Each end of a battery housing for 100 m of seawater needs a flange between its acrylic tube and a flat cap. Take the tube's end face as datum. The tube is 88.9 mm outside; inside it measures 79.2 mm for the first 7 mm, narrows over 3.5 mm to 77.2 mm, and keeps that to 26 mm deep. A 2 mm nylon cord locks the flange in: half of its 2.3 mm square channel is already cut in the tube, centred 4 mm deep at 39.45 mm radius. The cord is fed in through a gap in the tube's rim, 24 mm wide and 7 mm deep. The cap is held by six M3 on an 82.6 mm circle, seals on a flat face inside them and centres by a 60.3 mm spigot, 1.5 mm high. Pressure of 1.0 MPa pushes flange and cap inward with 6.2 kN. Users draw the rear one out at every battery change. Forty are made a year.

Everything that seals here is round and must run true, so the flange is turned from thick 6061 tube and anodised against seawater.

A 24 mm spigot, 76.9 mm across, enters the land with 0.15 mm a side. Two 3 mm O-rings sit 13 and 19 mm deep, beyond the taper that leads them in; 2.4 mm of room squeezes them by a fifth. Two rings keep it tight if one is nicked during a battery change.

Near the lip a collar of 78.9 mm fills the wider mouth and carries the other half of the cord's channel. The cord only stops the flange from creeping out. The 6.2 kN goes through the lip to the tube's rim, at under 6 MPa.

The lip is 7 mm thick, which gives the M3 screws two diameters of thread. Its face has a groove for a 1.5 mm O-ring inside the screws. The 60.6 mm bore centres the cap.

CAD program (build123d, mm):

```python
"""Small flange."""

import math
from build123d import *

M3_CORE = 2.5
SMALL_OD, SMALL_BORE, SMALL_PCD = 88.9, 76.2, 82.6  # 3 inch series
LAND_CUT = 1
TUBE_FLARE = 1
LIP_T, SPIGOT_L, SPIGOT_PLAY, FLANGE_WALL = 7, 24, 0.3, 7.8
SEAL_DEPTH = 2.4
SEAL_W = 4
SMALL_SEAL_AT = (-13, -19)
LOCK_D, LOCK_W, LOCK_AT, LOCK_L = 2, 2.3, -4, 7  # the battery housing's locking cords, their grooves, and the wider mouth that these lie in
PRY_R, PRY_W, PRY_DEPTH = 53, 10, 2  # notches for a plastic wedge, which a flange locked by a cord does without
FACE_DEPTH = 1.15
FACE_W = 2.2
FACE_IN = 2.3
RACK_THREAD = 7
RACK_DRILL = 9
UP = (0, 0, 1)
DOWN = (0, 0, -1)


def polar(r, angle):
    return r * math.cos(math.radians(angle)), r * math.sin(math.radians(angle))


def stand(at, up, x=None):
    """The place at a point, with its z along up."""
    return Location(Plane(origin=at, x_dir=x, z_dir=up))


def bend(before, corner, after, radius):
    """Start, middle and end of the arc that rounds a corner."""
    a, b = (before - corner).normalized(), (after - corner).normalized()
    half = math.radians(a.get_angle(b)) / 2
    reach = radius / math.tan(half)
    return corner + a * reach, corner + (a + b).normalized() * (radius / math.sin(half) - radius), corner + b * reach


def outline(corners, plane=Plane.XY):
    """The face inside corners (x, y) or (x, y, radius)."""
    points = [Vector(c[0], c[1]) for c in corners]
    arcs = [bend(points[k - 1], p, points[(k + 1) % len(points)], c[2]) if len(c) > 2 and c[2] else (p, None, p) for k, (p, c) in enumerate(zip(points, corners))]
    edges = []
    for arc, following in zip(arcs, arcs[1:] + arcs[:1]):
        if arc[1] is not None:
            edges.append(Edge.make_three_point_arc(*arc))
        edges.append(Edge.make_line(arc[2], following[0]))
    face = Face(Wire(edges))
    return plane * (face if face.normal_at().Z > 0 else -face)


def section(corners):
    """The half section (r, z) of a round piece."""
    return outline(corners, Plane.XZ)


def cap_holes(pcd):
    return [polar(pcd / 2, 30 + 60 * k) for k in range(6)]


LOCK_R = (SMALL_BORE + LAND_CUT) / 2 + TUBE_FLARE - (LOCK_W - LOCK_D) / 2  # a cord lies half in the tube and half in the flange
PRY_ANGLES = (0, 180)


def lock_groove(z):
    """The section of the room for a locking cord."""
    return section([(LOCK_R + i * LOCK_W / 2, z + j * LOCK_W / 2) for i, j in ((-1, -1), (1, -1), (1, 1), (-1, 1))])


def spigot_side(bore, locked):
    """(r, z) of a spigot, from its end to the lip; a locked one has a collar for the cord's groove."""
    r = (bore + LAND_CUT - SPIGOT_PLAY) / 2
    collar = [(r, 0.4 - LOCK_L), (r + TUBE_FLARE, 0.4 - LOCK_L), (r + TUBE_FLARE, 0)]
    return [(r - 1, -SPIGOT_L), (r, 2 - SPIGOT_L), *(collar if locked else [(r, 0)])]


def pry_notch(angle):
    with BuildSketch() as notch:
        SlotArc(Edge.make_line(polar(PRY_R + PRY_W / 2, angle), polar(PRY_R + PRY_W, angle)), PRY_W)
    return notch.face()


od = SMALL_OD
bore = SMALL_BORE
pcd = SMALL_PCD
seals = SMALL_SEAL_AT
rack_holes = ()
locked = True

inside, land = bore / 2 - FLANGE_WALL, (bore + LAND_CUT) / 2
with BuildPart() as part:
    revolve(section([(inside, -SPIGOT_L), *spigot_side(bore, locked), (od / 2, 0), (od / 2, LIP_T), (inside + 0.5, LIP_T), (inside, LIP_T - 0.5)]), Axis.Z)
    for z in seals:
        revolve(section([(land - SEAL_DEPTH, z - SEAL_W / 2), (land, z - SEAL_W / 2), (land, z + SEAL_W / 2), (land - SEAL_DEPTH, z + SEAL_W / 2)]), Axis.Z, mode=Mode.SUBTRACT)
    if locked:
        revolve(lock_groove(LOCK_AT), Axis.Z, mode=Mode.SUBTRACT)
    else:
        extrude([pry_notch(angle) for angle in PRY_ANGLES], amount=PRY_DEPTH, dir=UP, mode=Mode.SUBTRACT)
    with BuildSketch(Plane.XY.offset(LIP_T)):
        Circle(bore / 2 - FACE_IN + FACE_W / 2)
        Circle(bore / 2 - FACE_IN - FACE_W / 2, mode=Mode.SUBTRACT)
    extrude(amount=-FACE_DEPTH, mode=Mode.SUBTRACT)
    with Locations(*cap_holes(pcd)):
        Hole(3 / 2)  # M3
    for x, y in rack_holes:
        with Locations(stand((x, y, -SPIGOT_L), DOWN)):
            Hole(3 / 2, RACK_THREAD)  # M3
            Hole(M3_CORE / 2, RACK_DRILL)

result = part.part
```
